An underwater vehicle's cage needs an upper ring that ties its uprights together and guards the float above it. You design the right half, from bow centre to stern centre; the same piece, turned half round, closes the ring. We need 60 a year.

Datum: the vehicle's centre at the ring's mid-height, x right, y aft.

- Four uprights, each 20 mm across, meet the ring's centre line from below at (318, ±220) and (188, ±372). They need straight stretches to land on.
- Cross members meet it from inside at y = 0 and y = ±280.
- The float is 618 × 726 mm with 118 mm corners, its underside 12.5 mm up. The ring must stand at least 15 mm proud of it all round.
- A lift on one handle puts 700 N vertically on the ring at (318, 0).
- It works in sea water at 5 MPa, and should weigh little in water.

The ring has to be stiff, light and closed to the sea, so I bend it from 25 mm tube in 316, with a 1.2 mm wall. Its outside then stands 21.5 mm beyond the float's straight edges, and its top just reaches the float's underside.

The corners have a 120 mm centre-line radius. The straights end at x = 198 and y = ±252, so every upright lands on straight tube and gets a simple cope.

Between uprights the side spans 440 mm. Taken as simply supported, 700 N bends it to 700 × 440 / 4 / 510 = 151 MPa. The sea adds 5 × 12.5 / 1.2 = 52 MPa around the wall.

Both ends are cut square at the centre plane for butt welds. A 3 mm vent lets hot gas out during welding and is welded shut last. It sits on the inner side, where vertical bending causes almost no stress.

CAD program (OpenSCAD, mm):

```openscad
// Upper hoop.

$fn = 96;

HOOP_D = 25;
THIN_WALL = 1.2;
WELD_VENT = 3;
VENT_SHARE = 4;
UPPER_HOOP_X = 318;
UPPER_HOOP_Y = 372;
UPPER_HOOP_R = 120;

half_w = UPPER_HOOP_X;
half_l = UPPER_HOOP_Y;
radius = UPPER_HOOP_R;
wall = THIN_WALL;

bend_steps = 48;
eps = 0.1;

// A solid rod along the hoop's path, lengthened by extra at both ends.
module hoop_rod(d, extra = 0) {
    n = $fn;
    bend_x = half_w - radius;
    bend_y = half_l - radius;

    // Each section: the centre it turns about and the path's heading.
    sections = concat(
        [[-extra, -bend_y, 0]],
        [for (i = [0:bend_steps]) [bend_x, -bend_y, 90 * i / bend_steps]],
        [for (i = [0:bend_steps]) [bend_x, bend_y, 90 + 90 * i / bend_steps]],
        [[-extra, bend_y, 180]]
    );
    last = len(sections) - 1;

    points = [
        for (s = sections, j = [0:n - 1])
            let (t = 360 * j / n, r = radius + d / 2 * cos(t))
            [s[0] + r * sin(s[2]), s[1] - r * cos(s[2]), d / 2 * sin(t)]
    ];
    sides = [
        for (i = [0:last - 1], j = [0:n - 1])
            let (k = (j + 1) % n)
            [i * n + j, i * n + k, (i + 1) * n + k, (i + 1) * n + j]
    ];
    ends = [
        [for (j = [n - 1:-1:0]) j],
        [for (j = [0:n - 1]) last * n + j]
    ];

    polyhedron(points, concat(sides, ends), convexity = 4);
}

difference() {
    hoop_rod(HOOP_D);
    hoop_rod(HOOP_D - 2 * wall, eps);

    // Weld vent, through the inner side of the tube only
    translate([half_w, -half_l / VENT_SHARE, 0])
        rotate([0, -90, 0])
            cylinder(d = WELD_VENT, h = HOOP_D);
}
```
